- Pivot for a gripper finger. The same pin serves at the finger's root and at its elbow, in both fingers: 1,600 a year.
- Datum: the finger's middle plane. The outermost links, one each side, must turn with the pin. Each has a 5 mm reamed hole and a recess 1.1 mm deep, 8.2 mm across with flats 7.2 mm apart, its floor 24.7 mm from the middle.
- Nothing may stand out of the recesses, and the stack between must stay free to turn.
- The links inside run on dry bushes with a 5.03 mm bore.
- Worst load, at the elbow: each outermost link pulls with 550 N, centred 21.5 mm from the middle. The innermost link bears 4.5 mm from the middle. A link between them only relieves the bending.
- Swings to and fro in the bushes, without grease.
- Fitted from one side by hand.

Bending sets the diameter. 550 N on a lever of 21.5 − 4.5 = 17 mm makes 9.4 N m at most, or about 760 MPa in a 5 mm pin. A 4 mm pin would see about twice that, which leaves no margin even in hardened steel. So the pin is 4.98 mm, of stainless 420, turned, hardened and ground. The hard, smooth surface also suits the dry bushes.

The head is 8 mm across and 1 mm thick, with flats 7 mm apart that key it in the recess. Pin and outermost links then turn as one, and only the bushes wear.

The far end is tapped M3, 6.5 mm deep, for a flat end screw that lies flush in the opposite recess. The shank is 49.6 mm long and the recess floors are 49.4 mm apart. The screw therefore tightens on the pin's end and leaves the links 0.2 mm of float. A 0.3 mm chamfer at the far end helps the pin through the bushes.

The model, in FreeCAD:

```python
"""Crank pin."""

import FreeCAD as App
import Part
from FreeCAD import Vector

PITCH = {2.5: 0.45, 3: 0.5, 4: 0.7}
TAP_DEPTH, TAP_DRILL_DEPTH = 6.5, 8.5
LEAD_IN = 0.3
PIN_D, CRANK_PIN_D = 4, 5
PIN_UNDER = 0.02
PIN_HEAD_D, PIN_HEAD_T = {PIN_D: 7, CRANK_PIN_D: 8}, 1
PIN_FLATS = {PIN_D: 6, CRANK_PIN_D: 7}  # they key the head in its link; the end screw's head is as wide
END_SCREW_D = {PIN_D: 2.5, CRANK_PIN_D: 3}
PIN_TAP = {PIN_D: (5, 7), CRANK_PIN_D: (TAP_DEPTH, TAP_DRILL_DEPTH)}  # depths of thread and tap drill in a pin's end
BUSH_FLANGE_T = 0.5
SIDE_PLAY = 0.1
LAYER_GAP = BUSH_FLANGE_T + SIDE_PLAY
LEG_T = 3
GUIDE_T = 3
CRANK_T = 4
HEAD_Y = 14


def layer(inside, thickness):
    return inside + LAYER_GAP, inside + LAYER_GAP + thickness


LEG_Y = layer(HEAD_Y, LEG_T)
GUIDE_Y = layer(LEG_Y[1], GUIDE_T)
CRANK_Y = layer(GUIDE_Y[1], CRANK_T)


def tapped(d, depth=TAP_DEPTH, drilled=TAP_DRILL_DEPTH):
    """A blind thread down from z = 0, over its tap drill."""
    core = (d - PITCH[d]) / 2
    down = Vector(0, 0, -1)
    thread = Part.makeCylinder(d / 2, depth, Vector(0, 0, 0), down)
    drill = Part.makeCylinder(core, drilled, Vector(0, 0, 0), down)
    tip = Part.makeCone(core, 0, 0.6 * core, Vector(0, 0, -drilled), down)
    return thread.multiFuse([drill, tip]).removeSplitter()


CRANK_PIN = CRANK_PIN_D, 2 * (CRANK_Y[1] - PIN_HEAD_T)


def pivot_pin(d, length):
    """Headed pin, tapped for its end screw. Origin under the head."""
    head = Part.makeCylinder(PIN_HEAD_D[d] / 2, PIN_HEAD_T)
    shank = Part.makeCylinder((d - PIN_UNDER) / 2, length, Vector(0, 0, -length))
    pin = head.fuse(shank).removeSplitter()
    ends = [e for e in pin.Edges
            if abs(e.CenterOfMass.z + length) < 1e-4 or abs(e.CenterOfMass.z - PIN_HEAD_T) < 1e-4]
    pin = pin.makeChamfer(LEAD_IN, ends)
    flats = Part.makeBox(2 * PIN_HEAD_D[d], PIN_FLATS[d], 3 * length,
                         Vector(-PIN_HEAD_D[d], -PIN_FLATS[d] / 2, -1.5 * length))
    pin = pin.common(flats)
    hole = tapped(END_SCREW_D[d], *PIN_TAP[d])
    hole = hole.rotated(Vector(0, 0, 0), Vector(1, 0, 0), 180).translated(Vector(0, 0, -length))
    return pin.cut(hole).removeSplitter()


result = pivot_pin(*CRANK_PIN)
Part.show(result)
```
